The carrier joins a floor jack's lifting arm, its levelling links and its saddle. It stays level while the arm turns from 2° to 80°. The datum is the arm's tip pivot.

- Arm: two eyes of 17 mm outer radius, inner faces 70.6 mm apart, outer faces 96 mm apart. The carrier hangs between them on 16 mm dowel pins.
- Links: inner faces 101 mm apart, riveted against a 17.46 mm sleeve. The sleeve lies 33 mm ahead of the pivot and 18 mm below it, and the carrier turns on it.
- Saddle: rests 14 mm above the pivot. Its 21.4 mm spigot, 30.8 mm long, points down through the pivot's axis and must turn by hand. A 28 mm washer closes its lower end.
- Load: 19.6 kN on the saddle, up to 33 mm off centre; the links then push or pull with 34 kN.
- 2,000 a year.

Three bores in two directions, tied by a compact body, suit an investment casting. It is cast steel, with the bores drilled and reamed afterwards, and painted.

The saddle's spigot crosses the pivot's axis, so one long pin cannot pass. The 15.97 mm cross bore grips a short dowel from each side instead, and the 22 mm spigot bore runs between them. The body is 30 mm deep, which leaves the saddle 0.8 mm of play above its washer.

For the links, a 24 mm barrel, 100 mm long, fits between them with 0.5 mm each side. Its 17.6 mm bore runs on the sleeve at about 34 kN / (17.46 × 100) = 19 MPa. The barrel's axis is 37.6 mm from the pivot, so it clears the arm's eyes by 8.6 mm.

A web 69.6 mm wide ties barrel and pivot together and fills the space between the eyes, so that the dowels are held close to where they are loaded.

The model, in CadQuery:

```python
"""Carrier."""

from math import acos, atan2, cos, hypot, sin
import cadquery as cq

PLATE = 6.35
ARM_HALF = 48
TIP_PIN = 16
ARM_IN = ARM_HALF - PLATE
LINK_DROP = (-33, -18)
LINK_Y = 50.5
LINK_BORE = 17.6
CARRIER_W, CARRIER_TOP, CARRIER_BOTTOM = 50, 14, -16
SPIGOT_D = 22


def upright(half, *spots):
    """A plate from y = -half to half, drawn anticlockwise round corners (x, z) and arcs (centre x, centre z, radius; negative if hollow)."""
    spots = [(*s, 0)[:3] for s in spots]
    runs = []
    for (ax, ay, ra), (bx, by, rb) in zip(spots, spots[1:] + spots[:1]):
        dx, dy = bx - ax, by - ay
        out = atan2(dy, dx) - acos((ra - rb) / hypot(dx, dy))
        runs.append((
            (ax + ra * cos(out), ay + ra * sin(out)),
            (bx + rb * cos(out), by + rb * sin(out)),
        ))
    wp = cq.Workplane("XZ", origin=(0, half, 0)).moveTo(*runs[0][0])
    for (_, b), (c, _) in zip(runs, runs[1:] + runs[:1]):
        wp = wp.lineTo(*b)
        if hypot(c[0] - b[0], c[1] - b[1]) > 1e-6:
            wp = wp.tangentArcPoint(c, relative=False)
    return wp.close().extrude(2 * half)


def cross_rod(d, length, x, z):
    """A rod along y, centred at (x, z)."""
    return cq.Workplane("XZ", origin=(x, length / 2, z)).circle(d / 2).extrude(length)


def carrier_casting():
    w = CARRIER_W / 2
    body = upright(
        w,
        (w - 4, CARRIER_BOTTOM + 4, 4),
        (w, CARRIER_TOP),
        (-w, CARRIER_TOP),
        (-w - 6, 2, -6),
        (*LINK_DROP, 12),
        (-15, CARRIER_BOTTOM - 4, -4),
    )
    # a web ties the links' barrel to the pivot
    web = upright(
        ARM_IN - PLATE - 0.5,
        (0, 0, 13),
        (-24, 7, -10),
        (*LINK_DROP, 12),
        (-13, -22, -6),
    )
    barrel = cross_rod(24, 2 * LINK_Y - 1, *LINK_DROP)
    return body.union(web).union(barrel)


result = (
    carrier_casting()
    .copyWorkplane(cq.Workplane("XY", origin=(0, 0, CARRIER_TOP)))
    .cskHole(SPIGOT_D, SPIGOT_D + 2, 90)
    .cut(cross_rod(TIP_PIN - 0.03, 200, 0, 0))
    .cut(cross_rod(LINK_BORE, 200, *LINK_DROP))
)
```
